A 227 kg vacuum pump is steadied and turned by hand while it stands on a lift table. It needs two handles low on its round steel shell.

- The shell is 549.8 mm outside. For each handle it has two blind seats, 10.4 mm across and 1.5 deep, one above the other at 34 and 110 mm over the pump's foot.
- A 50 mm wide strap must pass through the handle, with at least 50 mm free between shell and grip.
- Someone may pull with 500 N in any direction at the outer end. The handles don't lift the pump.
- They are used only when the pump is cold, but the wall beside them may reach about 220 °C in service.
- Quantity: 300 a year.

A loop of round bar does this with one bend and no joints of its own. Mild steel suits it, because it bends cold, welds to the shell and isn't troubled by 220 °C.

The seats are 76 mm apart, so the bend is a half circle of 38 mm radius, and 10 mm bar drops into them with 0.2 mm a side. That leaves 66 mm between the legs for the strap. Straight legs of 24 mm put the inside of the loop 24 − 1.5 + 38 − 5 = 55.5 mm off the shell.

A sideways pull is the worst case. Each leg takes 250 N at 60.5 mm from the shell, so it bends at 250 × 60.5 / 98 = 154 MPa. With the twist added it stays under 180 MPa, against a yield of 235.

The part in CadQuery (millimetres):

```python
"""Handle. The origin is midway between the two seats, level with their floors; z points out from the shell and y up the pump."""

import cadquery as cq

HANDLE_D = 10
HANDLE_R = 38
HANDLE_LEG = 24

centre_line = (
    cq.Workplane("YZ")
    .moveTo(-HANDLE_R, 0)
    .lineTo(-HANDLE_R, HANDLE_LEG)
    .threePointArc((0, HANDLE_LEG + HANDLE_R), (HANDLE_R, HANDLE_LEG))
    .lineTo(HANDLE_R, 0)
)

result = (
    cq.Workplane("XY", origin=(0, -HANDLE_R, 0))
    .circle(HANDLE_D / 2)
    .sweep(centre_line)
)
```
